A sealed diode has a copper alloy base and a steel cap. The cap goes on last, over soldered parts that must stay cool, and the joint has to be gas-tight all round. Design the piece between them that makes this possible.

Measure from the base's flat shoulder, which is 17 mm across. A rim 13.0 mm across rises 1.2 mm from its middle. The cap's flat flange, 13.2 mm bore, 16.9 mm outside and 0.5 mm thick, comes down over that rim; its underside may start up to 0.7 mm above the shoulder. A tool can press on the flange between 15.2 and 16.5 mm diameter. Your piece can be fixed to the base in a furnace before anything else is fitted. The cap may be pulled upward with 90 N. Yearly need: 200,000.

A quick local joint means a resistance weld, and copper would carry that heat away. So I put steel on the copper: a ring of DC01 brazed to the shoulder, to which the steel cap can be welded in one pulse.

A raised rib gathers the current into a narrow circle. It stands 0.15 mm high on a 15.8 mm diameter, under the part of the flange that the electrode can press. The pull is spread over 50 mm of weld, 1.8 N per mm.

The ring is blanked from 0.4 mm strip and the rib is embossed, so the thickness stays even; the hollow beneath fills with braze. Flat lands on both sides of the rib bear on the shoulder. The 13.2 mm bore centres on the rim with 0.1 mm a side, and the 16.7 mm outside stays within the shoulder. Before welding the flange sits 0.55 mm up.

The model, in FreeCAD:

```python
"""Weld ring. The embossed rib gathers the welding current."""

import math

import FreeCAD as App
import Part
from FreeCAD import Vector

RING_D, RING_T = 16.7, 0.4
RING_BORE, RIB_D, RIB_W, RIB_CREST, RIB_H = 13.2, 15.8, 0.6, 0.1, 0.15

# Slope of the rib's flanks, and the shift of its upper foot corners
slope = math.atan2(RIB_H, (RIB_W - RIB_CREST) / 2)
foot = RING_T * math.tan(slope / 2)

crest_in = Vector((RIB_D - RIB_CREST) / 2, 0, RIB_H)
crest_out = Vector((RIB_D + RIB_CREST) / 2, 0, RIB_H)


def above(corner, angle):
    """Point at RING_T from a crest corner, tilted outwards from the vertical."""
    return corner + Vector(RING_T * math.sin(angle), 0, RING_T * math.cos(angle))


lower = [
    Vector(RING_BORE / 2, 0, 0),
    Vector((RIB_D - RIB_W) / 2, 0, 0),
    crest_in,
    crest_out,
    Vector((RIB_D + RIB_W) / 2, 0, 0),
    Vector(RING_D / 2, 0, 0),
]
upper_out = [
    Vector(RING_D / 2, 0, RING_T),
    Vector((RIB_D + RIB_W) / 2 + foot, 0, RING_T),
    above(crest_out, slope),
]
upper_in = [
    above(crest_in, -slope),
    Vector((RIB_D - RIB_W) / 2 - foot, 0, RING_T),
    Vector(RING_BORE / 2, 0, RING_T),
]

edges = Part.makePolygon(lower + upper_out).Edges
edges.append(Part.Arc(above(crest_out, slope), above(crest_out, slope / 2), above(crest_out, 0)).toShape())
edges.append(Part.LineSegment(above(crest_out, 0), above(crest_in, 0)).toShape())
edges.append(Part.Arc(above(crest_in, 0), above(crest_in, -slope / 2), above(crest_in, -slope)).toShape())
edges += Part.makePolygon(upper_in + [lower[0]]).Edges

profile = Part.Face(Part.Wire(edges))
result = profile.revolve(Vector(0, 0, 0), Vector(0, 0, 1), 360)

Part.show(result)
```
